Four M10 bolts hold an overhead cabinet to each of its two columns, two bolts on each edge. The column's edge is only a 2 mm sheet lip, and once the column is closed there is no way to hold a nut behind it. Design what the two bolts on one edge screw into.

On each edge the bolts are 380 mm apart, one above the other, and lie 19 mm from the lip's free edge. The flat back of the lip ends 18 mm beyond the bolts' line, where a fold begins. The bolts are 16 mm long and pass 5 mm of sheet first. Each may be pulled with 1 kN when the cabinet is rolled about. We use 120 a year.

An M10 thread has a pitch of 1.5 mm, so a 2 mm lip would hold little more than one turn. The thread has to be in something thicker behind it.

One S235 bar serves both bolts. It is 10 mm thick, and the bolts' remaining 11 mm pass right through it, so the whole thickness carries thread. Its width of 36 mm puts 18 mm on each side of the bolts. That fills the flat of the lip up to the fold and stops 1 mm short of the free edge.

At 420 mm the bar runs 20 mm past each bolt. It spreads the pull along the lip, where two single nuts would load it at two spots. It is sawn from flat bar, drilled and tapped in a jig, and welded to the lip so that it can't turn. The threads are masked for powder coating.

CAD program (FreeCAD, mm):

```python
"""Nut bar. Z is the height above the floor; the bolts' line is at x = 0, and the face at y = 0 lies against the lip."""

import FreeCAD as App
import Part
from FreeCAD import Vector

NEAR = Vector(0, -1, 0)
PORTAL_BOLT_Z = (1340, 1720)
NUT_BAR = (36, 10, 420)


width, thickness, length = NUT_BAR
middle = sum(PORTAL_BOLT_Z) / 2
bar = Part.makeBox(width, thickness, length, Vector(-width / 2, -thickness, middle - length / 2))
holes = [Part.makeCylinder(10 / 2, thickness, Vector(0, 0, z), NEAR) for z in PORTAL_BOLT_Z]
bar = bar.cut(holes)

result = bar
Part.show(result)
```
